Right half of an unmanned aircraft's fuselage skin; 40 a year. x aft from the nose, y right, z up from the floor.

It spans x 160–1635 and meets the left half at y 0. At x 160, 880 and 1635 the half width is 117, 150, 150; keel z 464, 388, 344; crown z 668, 787, 716. Eight frames, at most 334 apart, carry the main loads; the one at x 740 ends at z 470, and above it the flanks run free from x 406 to 951. Air pressure 1.5 kPa; rain; spilt petrol aft of x 951.

Through the side (diameter, x/z): wing tube 45, 1341/618.5; dowel 12, 1177/630; plug 20, 1416/610; bolt 6, 1485/600; sloping leg 22, 1419/413; grommet 9, 1396/417; switch 22, 610/540; charger 16, 694/545; coupling 12, 1500/535; cover nuts 6, 465/668, 915/688, 1335/698, 1520/682.

Through the belly (x/y): payload feet 1099/80, 1452/80; leg-bolt key 1419/28; socket 16, 890/45; hose grommet 12, 1560/60; drains 925/24, 1612/24.

Hatch covers lap x 340–1052 and 1293–1563.

A large, shallow shell with frames behind it suits vacuum forming, and polycarbonate takes knocks without splitting. I use 1.8 mm, since the frames carry the main loads and the skin only spans up to 334 mm between them in the belly, and 545 mm in the flanks above z 470. The flat of the flank there is at most 195 mm high between its curved edges. As a strip of that height, 1.5 kPa bends it to 6 × 0.0015 × 195² / 8 / 1.8² = 13 MPa, against some 60 MPa at yield: it holds, but gives by millimetres. No frame backs the strip's upper edge, so the curved shoulder between it and the hatch mouth must carry it over the 545 mm. That shoulder is 40 mm deep, with a section modulus of some 1500 mm³, and bears the pressure on 210 mm of height: 0.0015 × 210 × 545² / 8 / 1500 = 8 MPa, so it holds too.

Petrol cracks polycarbonate that is under stress, and spills from the tank, the coupling and the overflow reach the skin aft of x 951. Bare, it doesn't withstand them. Before the frames are bonded in, I have it coated there inside and out, hole edges too, with 0.05 mm of petrol-proof two-pack polyurethane made for polycarbonate; only the bond lines and the 6 mm nut holes at x 1335 and 1520 stay bare. A coat would close those holes to 5.9 mm, too tight for the nuts' 5.96 mm necks; the nuts go in with adhesive round their necks, which seals the edges.

Parting the fuselage on its middle plane lets the half come straight off its mould. Crown and keel lean 1.5° toward the seam, so they release too.

The openings are routed and drilled after forming. Parts that move or slide in get room: 47 mm for the wing tube and 28 mm for the sloping leg. Panel fittings get only 0.2 mm, of which the coat leaves the coupling 0.1 mm. Payload feet and the leg bolt's key pass through 18 mm holes, and the drains are 8 mm.

The two hatch mouths run from x 430 to 935 and from x 1316 to 1542. That leaves the covers at least 20 mm of skin to lap on at each end, and solid skin for their nuts below.

The model, in build123d:

```python
"""Right fuselage shell."""

import functools
import math
from bisect import bisect
from collections import namedtuple
from build123d import *

BOND = 0.1
SEAM = 0.16
POD = ((20, 102, 487, 519, 508, 616, 2), (160, 117, 464, 506, 518, 668, 2), (340, 133, 437, 490, 531, 728, 2.2), (500, 142, 419, 474, 560, 765, 2.3), (700, 148, 400, 459, 600, 783, 2.5),
       (880, 150, 388, 448, 628, 787, 2.8), (1070, 150, 376, 436, 646, 769, 3.3), (1300, 150, 363, 423, 657, 745, 3.5), (1700, 150, 340, 400, 645, 710, 3.2))
POD_STATIONS = tuple(range(84, 1681, 76))
NOSE_X, TAIL_X, POD_HALF = 160, 1635, 150
BELLY = 2.6  # fullness of the lower corners
LEAN = math.tan(math.radians(1.5))  # draft of all formed walls
POD_WALL = 1.8  # bare; aft of x 951 a petrol-proof coat adds 0.05 on each face
BAY_MOUTH = ((430, 684, 12), (610, 730, 300), (820, 750, 300), (935, 750, 12), (935, 850, 0), (430, 850, 0))
REAR_MOUTH = ((1316, 732, 12), (1542, 712, 12), (1542, 850, 0), (1316, 850, 0))
CANOPY_SCREWS, COVER_SCREWS = ((465, 668), (915, 688)), ((1335, 698), (1520, 682))  # x, z on both sides
NUT_PLATE_HOLE = 6
BRAKE_HOLE = 9
MASTER_AT, GROUND_AT, COUPLING_AT = (610, 540), (694, 545), (1500, 535)  # x, z on the right side: master switch, charging socket, fuel coupling
PAYLOAD_PLUG_AT, OVERFLOW_AT = (890, 45), (1560, 60)  # x, y in the belly, on the right
DRAINS, DRAIN_HOLE, ACCESS_HOLE = ((925, 24), (1612, 24)), 8, 18  # x, y on both sides, at the low end of each bay
MASTER_NECK = 22
COUPLING_NECK = 12
HOSE_WAY_D = 12
TANK_FRAME = (1082, 9)
GEAR_FRAME = (1435, 9)
HARD_POINTS, HARD_POINT_Y = ((TANK_FRAME, 388), (GEAR_FRAME, 368)), 80
HARD_POINT = (16, 32, 30)
WING = Pos(1116, 0, 623) * Rot(0, 4.5, 0)
SPAR_X = 225
JOINER_Z = 13.2
JOINER_D = 45
WING_DOWEL = (60, 12)
WING_PLUG = (300, 11)
WING_BOLT = (370, 6)
LEG_X = 1419
LEG_D = 22
LEG_START = (30, 464)
LEG_SLOPE = 23
LEG_R = 150
LEG_BEND = 77
LEG_UPPER = 326
LEG_LOWER = 96
LEG_PINS = (40, 38)
BRIDGE_WALL = 7
BRAKE_WAY_X = LEG_X - 23
Connector = namedtuple("Connector", "thread reach body tail flange face ring length")  # the socket's body and flange; the plug's ring and length
M12 = Connector(12, 8.5, 16, 15, 20, 4, 15, 47)
X, Y, Z = Vector(1, 0, 0), Vector(0, 1, 0), Vector(0, 0, 1)


def rod(d, start, end):
    start, end = Vector(start), Vector(end)
    return Solid.make_cylinder(d / 2, (end - start).length, Plane(start, z_dir=end - start))


def rounded(corners):
    """A polygon whose corners (x, y, radius) are rounded."""
    with BuildSketch(mode=Mode.PRIVATE) as shape:
        with BuildLine():
            Polyline(*(c[:2] for c in corners), close=True)
        make_face()
        for x, y, radius in corners:
            if radius:
                fillet(shape.vertices().sort_by_distance((x, y, 0))[0], radius)
    return shape.face()


def span(x0, x1, y0, y1, radius=0):
    return rounded([(x0, y0, radius), (x1, y0, radius), (x1, y1, radius), (x0, y1, radius)])


def across(face, reach=200):
    """An outline from the side, drawn out through both sides."""
    return Solid.extrude(Plane.XZ.offset(reach) * face, (0, 2 * reach, 0))


def seam(way):
    """The rim of a half shell that bulges this way."""
    return Plane(way * SEAM / 2, z_dir=way)


def between(rows, x):
    """The row at x, on curves through the rows that never overshoot them."""
    rates = [[(v - u) / (b[0] - a[0]) for u, v in zip(a, b)] for a, b in zip(rows, rows[1:])]
    slopes = [rates[0], *([2 * p * q / (p + q) if p * q > 0 else 0 for p, q in zip(a, b)] for a, b in zip(rates, rates[1:])), rates[-1]]
    k = min(max(bisect([r[0] for r in rows], x) - 1, 0), len(rows) - 2)
    h = rows[k + 1][0] - rows[k][0]
    t = (x - rows[k][0]) / h
    return [(1 + 2 * t) * (1 - t) ** 2 * a + t * (1 - t) ** 2 * h * p + t * t * (3 - 2 * t) * b + t * t * (t - 1) * h * q for a, b, p, q in zip(rows[k], rows[k + 1], slopes[k], slopes[k + 1])]


def quarter_point(row, turn, way):
    """On the shoulder (way 1) or the belly (-1), from the side (turn 0) to the middle (1)."""
    x, half, keel, low, high, crown, fullness = row
    base, rise, power = (high, crown - high, fullness) if way > 0 else (low, keel - low, min(fullness, BELLY))
    c, s = abs(math.cos(turn * math.pi / 2)), math.sin(turn * math.pi / 2)
    u, v = (w * (c**power + s**power) ** (-1 / power) for w in (c, s))
    y = (half - LEAN * max(rise, 0) * v) * u
    return Vector(x, y, base + (rise - way * LEAN * y) * v)


def quarter(rows, x, wall, way, count=12):
    ahead, here, behind = (between(rows, x + step) for step in (-0.5, 0, 0.5))
    points, runs = [], []
    for k in range(count + 1):
        turn = k / count
        a, b = max(turn - 0.001, 0), min(turn + 0.001, 1)
        run = (quarter_point(here, b, way) - quarter_point(here, a, way)) / ((b - a) * count)
        inward = -Y if k == 0 else -Z * way if k == count else Vector(0, -run.Z, run.Y).normalized() * way
        slope = (quarter_point(behind, turn, way) - quarter_point(ahead, turn, way)).dot(inward)
        points.append(quarter_point(here, turn, way) + inward * wall * math.hypot(1, slope))
        runs.append(run)
    return Edge.make_spline(points, [runs[0], runs[-1]], parameters=list(range(count + 1)), scale=False)


def section(rows, x, wall=0, skirt=None):
    """The outline across x. With skirt, its right half only, carried on so far past the middle."""
    belly, shoulder = quarter(rows, x, wall, -1), quarter(rows, x, wall, 1)
    edges = [belly, Edge.make_line(belly @ 0, shoulder @ 0), shoulder]
    if skirt is None:
        return Wire(edges + [edge.mirror(Plane.XZ) for edge in edges])
    past = [shoulder @ 1 + Vector(0, -1, LEAN) * skirt, belly @ 1 + Vector(0, -1, -LEAN) * skirt] if skirt else []
    corners = [shoulder @ 1, *past, belly @ 1]
    return Wire(edges + [Edge.make_line(a, b) for a, b in zip(corners, corners[1:])])


@functools.cache
def body(rows, stations, wall=0, skirt=None):
    return Solid.make_loft([section(rows, x, wall, skirt) for x in stations])


def on_wing(x, z):
    """A place on the wing's section as x and z on the fuselage."""
    point = (WING * Pos(x, 0, z)).position
    return point.X, point.Z


def pod(wall=0, skirt=None):
    return body(POD, POD_STATIONS, wall, skirt)


def tangent_plane(solid, start, way):
    point, normal = solid.find_intersection_points(Axis(start, way))[0]
    return Plane(point, x_dir=X - normal * normal.X, z_dir=normal if normal.dot(way) < 0 else -normal)


def skin_plane(x, z):
    """Tangent to the right side of the fuselage."""
    return tangent_plane(pod(0, 0), (x, 2 * POD_HALF, z), -Y)


def belly_plane(x, y):
    return tangent_plane(pod(0, 0), (x, y, 0), Z)


def square_hole(plane, d):
    return rod(d, plane.origin + plane.z_dir * 3, plane.origin - plane.z_dir * 6)


def skin_hole(x, z, d):
    return square_hole(skin_plane(x, z), d)


def leg_exit_z():
    return LEG_START[1] - (POD_HALF - 1 - LEG_START[0]) * math.tan(math.radians(LEG_SLOPE))


def side_holes():
    """x, z and diameter: joiner, wing dowel, wing plug, wing bolt, main leg, brake lead."""
    wing = [(*on_wing(*spot), d) for spot, d in (((SPAR_X, JOINER_Z), JOINER_D + 2), (WING_DOWEL, 13), (WING_PLUG, M12.flange + 2), (WING_BOLT, 8))]
    return [*wing, (LEG_X, leg_exit_z(), LEG_D + 6), (BRAKE_WAY_X, leg_exit_z() + 4, BRAKE_HOLE)]


def fuselage_room():
    return pod(POD_WALL, 12)


def belly_holes():
    """Under the hard points, in line with the leg's bolt, and the drains."""
    head, up = leg_bolt()
    under_leg = LEG_X, head.Y - (head.Z - between(POD, LEG_X)[2]) * up.Y / up.Z
    points = [(sum(frame) + HARD_POINT[0] / 2, HARD_POINT_Y) for frame, _ in HARD_POINTS]
    return [square_hole(belly_plane(*spot), d) for spots, d in (([*points, under_leg], ACCESS_HOLE), (DRAINS, DRAIN_HOLE)) for spot in spots]


@functools.cache
def fuselage_shell():
    with BuildPart() as shell:
        add(pod(0, 0))
        add(across(span(NOSE_X + BOND, TAIL_X, 300, 850)), mode=Mode.INTERSECT)
        add(fuselage_room(), mode=Mode.SUBTRACT)
        split(bisect_by=seam(Y))
        with BuildSketch(Plane.XZ):
            add([rounded(BAY_MOUTH), rounded(REAR_MOUTH)])
            for x, z, d in side_holes():
                with Locations((x, z)):
                    Circle(d / 2)
        extrude(amount=POD_HALF + 10, both=True, mode=Mode.SUBTRACT)
        add([skin_hole(x, z, NUT_PLATE_HOLE) for x, z in CANOPY_SCREWS + COVER_SCREWS] + belly_holes(), mode=Mode.SUBTRACT)
    return shell.part


def right_side_holes():
    flank = [skin_hole(*spot, d + 2 * BOND) for spot, d in ((MASTER_AT, MASTER_NECK), (GROUND_AT, M12.body), (COUPLING_AT, COUPLING_NECK))]
    return [*flank, square_hole(belly_plane(*PAYLOAD_PLUG_AT), M12.body + 2 * BOND), square_hole(belly_plane(*OVERFLOW_AT), HOSE_WAY_D)]


@functools.cache
def leg_path():
    """The middle of the right main leg, in its own plane x = 0."""
    slope, bend = math.radians(LEG_SLOPE), math.radians(LEG_SLOPE + LEG_BEND)
    start = Vector(0, *LEG_START)
    down, hook = Vector(0, math.cos(slope), -math.sin(slope)), Vector(0, math.cos(bend), -math.sin(bend))
    knee = start + down * LEG_UPPER
    ankle = knee + (X.cross(hook) - X.cross(down)) * LEG_R
    return Wire([Edge.make_line(start, knee), Edge.make_tangent_arc(knee, down, ankle), Edge.make_line(ankle, ankle + hook * LEG_LOWER)])


def leg_point(run):
    """So far from the inner end, or if negative from the foot."""
    return leg_path() @ (run / leg_path().length % 1)


def leg_bolt():
    """Under its head, on the bridge's lower face, and the way in which it points."""
    up = X.cross(leg_path() % 0)
    return leg_point(LEG_PINS[0]) - up * (LEG_D / 2 + BRIDGE_WALL), up


with BuildPart() as shell:
    add(fuselage_shell())
    add(right_side_holes(), mode=Mode.SUBTRACT)

result = shell.part
```
